- Base of an outdoor wind vane: it carries the head, encloses the electronics and lets the cable in from below.
- Datum: the axis and the bracket's face, z = 0; angles from north, counter-clockwise from above.
- Bracket: 80 mm pad, 25 mm opening, M3 bolts on a 62 mm circle at 45 degrees and every 90 degrees on.
- Head: 53 mm across at z = 62. Three 6.2 mm posts end at z = 53, on a 33 mm circle at 0, 120 and 255 degrees, and take 2.9 × 13 mm screws. A 48 mm lip reaches down to z = 55 and carries a 47 × 1.5 mm O-ring below a step at z = 60.4.
- Circuit board: underside at z = 56.9.
- M12 cable gland, 22 mm long below its seat; its 17 mm lock nut cannot be reached after closing.
- A 30 × 40 mm label goes on the wall. Fitters must find south.
- Load: 12 N sideways, 160 mm up. Sun, rain, -30 to 50 °C.
- 8,000 a year.

The base must stay dry inside, so the head's screws enter from below. At 8,000 a year it is moulded in black ABS, parted at the flange's underside, with 0.6 degrees of draft on the outer wall.

The floor is raised to z = 22, so the gland ends level with the bracket. Three ribs on it hold the lock nut. Screw wells run up to z = 50.5, where a 2.5 mm roof takes each head, leaving 10.5 mm of screw for the post. Cups of 6.5 mm on top locate the posts.

The rim stops at z = 61.8, so the posts seat first. The O-ring's seat is 50.3 mm across, which squeezes the cord by about 21 per cent. A 20 degree mouth leads the ring in.

The 70 mm flange has 3.2 mm holes. Four small ribs stand at the wall's foot, midway between the holes; the one at 180 degrees marks south, and an arrow under the floor points to it.

The model, in CadQuery:

```python
"""Lower housing."""

import math

import cadquery as cq

DRAFT = 0.6
TAPER = math.tan(math.radians(DRAFT))
WALL = 2.4
GLAND_D = 12
GLAND_H = 22
LOCK_AF = 17
FLANGE_D, FLANGE_T = 70, 3
MOUNT_D, MOUNT_CIRCLE = 3.2, 62  # four M3 bolts
BODY_D, BODY_H = 53, 62  # at the seam
FOOT_R = BODY_D / 2 + (BODY_H - FLANGE_T) * TAPER
BORE_R = BODY_D / 2 - WALL
RIB_D, RIB_H = 2.6, 5
SOUTH = 180  # the rib that is aimed south; the label's edge runs on from it
FLOOR_Z, FLOOR_T = GLAND_H, 2  # raised, so that the gland clears the bracket
GLAND_HOLE, LOCK_PLAY = GLAND_D + 0.2, 0.3
STOP_L, STOP_T, STOP_H = 7, 1.4, 3  # three ribs keep the lock nut from turning
ARROW_X, ARROW_R, ARROW_H = 15, 3, 0.4  # under the floor, pointing south
SEAL_D, SEAL_H = 50.3, 3.7  # O-ring seat
RING_LEAD, RING_LEAD_ANGLE = 1.3, 20  # its mouth is wider than the fitted ring
SCREW_CIRCLE = 33
POST_ANGLES = (0, 120, 255)  # uneven, so that the head and its stored zero fit the base one way only
POSTS = [cq.Location((0, 0, 0), (0, 0, 1), angle) * cq.Location((SCREW_CIRCLE / 2, 0, 0)) for angle in POST_ANGLES]
WELL_D, WELL_WALL, WELL_ROOF, WELL_HOLE, WELL_RIB = 6.6, 1.6, 2.5, 3.2, 1
CUP_D, CUP_H = 6.5, 2.4  # each post stands in a cup on its well
SEAM_GAP = 0.2  # the posts seat before the rim does
SEAM_EDGE, ROOT_R, LEAD_IN = 0.15, 0.6, 0.3
POST_DROP = 9


def corner(x, y):
    """The sketch's vertex at x, y."""
    return cq.selectors.NearestToPointSelector((x, y, 0))


def level(z):
    """An XY workplane at height z."""
    return cq.Workplane("XY", origin=(0, 0, z))


floor_top, well_top, rim = FLOOR_Z + FLOOR_T, BODY_H - POST_DROP, BODY_H - SEAM_GAP
cup_top, roof_z = well_top + CUP_H, well_top - WELL_ROOF
bore_foot = BORE_R - (BODY_H - SEAL_H - floor_top) * TAPER
mouth_r = SEAL_D / 2 + RING_LEAD * math.tan(math.radians(RING_LEAD_ANGLE))

section = (
    cq.Sketch()
    .polygon([
        (GLAND_HOLE / 2, FLOOR_Z), (BORE_R, FLOOR_Z), (BORE_R + 2 * FLOOR_Z * TAPER, 0), (FLANGE_D / 2, 0),
        (FLANGE_D / 2 - FLANGE_T * TAPER, FLANGE_T), (FOOT_R, FLANGE_T), (BODY_D / 2, rim), (mouth_r, rim),
        (SEAL_D / 2, rim - RING_LEAD), (SEAL_D / 2, BODY_H - SEAL_H), (BORE_R, BODY_H - SEAL_H),
        (bore_foot, floor_top), (GLAND_HOLE / 2, floor_top), (GLAND_HOLE / 2, FLOOR_Z),
    ])
    .vertices(
        corner(FLANGE_D / 2 - FLANGE_T * TAPER, FLANGE_T) + corner(FOOT_R, FLANGE_T)
        + corner(BORE_R, FLOOR_Z) + corner(bore_foot, floor_top)
    )
    .fillet(ROOT_R)
    .reset()
    .vertices(corner(BODY_D / 2, rim))
    .chamfer(SEAM_EDGE)
    .reset()
)
housing = cq.Workplane("XZ").placeSketch(section).revolve(360, (0, 0, 0), (0, 1, 0))

# ribs at the wall's foot
ribs = (
    level(FLANGE_T - 1)
    .polarArray(FOOT_R - 0.3, SOUTH, 360, 4)
    .circle(RIB_D / 2)
    .extrude(RIB_H + 1, taper=1.5)
    .faces(">Z")
    .edges()
    .fillet(0.4 * RIB_D)
)
mounts = level(0).polarArray(MOUNT_CIRCLE / 2, 45, 360, 4).circle(MOUNT_D / 2).extrude(FLANGE_T)
housing = housing.union(ribs).cut(mounts)

# screw wells
well_h = cup_top - FLOOR_Z
wells = (
    level(FLOOR_Z)
    .pushPoints(POSTS)
    .circle(WELL_D / 2 + WELL_WALL + well_h * TAPER)
    .extrude(well_h, taper=DRAFT)
)
housing = (
    housing.union(wells)
    .edges("%CIRCLE")
    .filter(lambda e: abs(e.Center().z - floor_top) < 0.1 and math.hypot(e.Center().x, e.Center().y) > 1)
    .fillet(ROOT_R)
)

# tied to the wall
tie_h = roof_z - (floor_top - 1)
ties = (
    level(floor_top - 1)
    .pushPoints([post * cq.Location((BORE_R - WALL - SCREW_CIRCLE / 2, 0, 0)) for post in POSTS])
    .rect(2 * (WALL + tie_h * TAPER), WELL_RIB + 2 * tie_h * TAPER)
    .extrude(tie_h, taper=DRAFT)
)
hollows = level(0).pushPoints(POSTS).circle(WELL_D / 2 + roof_z * TAPER).extrude(roof_z, taper=DRAFT)
housing = (
    housing.union(ties)
    .cut(hollows)
    .copyWorkplane(level(cup_top))
    .pushPoints(POSTS)
    .cboreHole(WELL_HOLE, CUP_D, CUP_H)
    .edges("%CIRCLE")
    .filter(lambda e: abs(e.Center().z - cup_top) < 0.1 and e.radius() < WELL_D / 2)
    .chamfer(LEAD_IN)
)

stops = (
    level(floor_top)
    .polarArray((LOCK_AF + LOCK_PLAY + STOP_T) / 2, SOUTH, 360, 3)
    .rect(STOP_T, STOP_L)
    .extrude(STOP_H, taper=DRAFT)
)
arrow = level(FLOOR_Z).polarArray(ARROW_X, SOUTH, 360, 1).polygon(3, 2 * ARROW_R).extrude(-ARROW_H)

result = housing.union(stops).union(arrow)
```
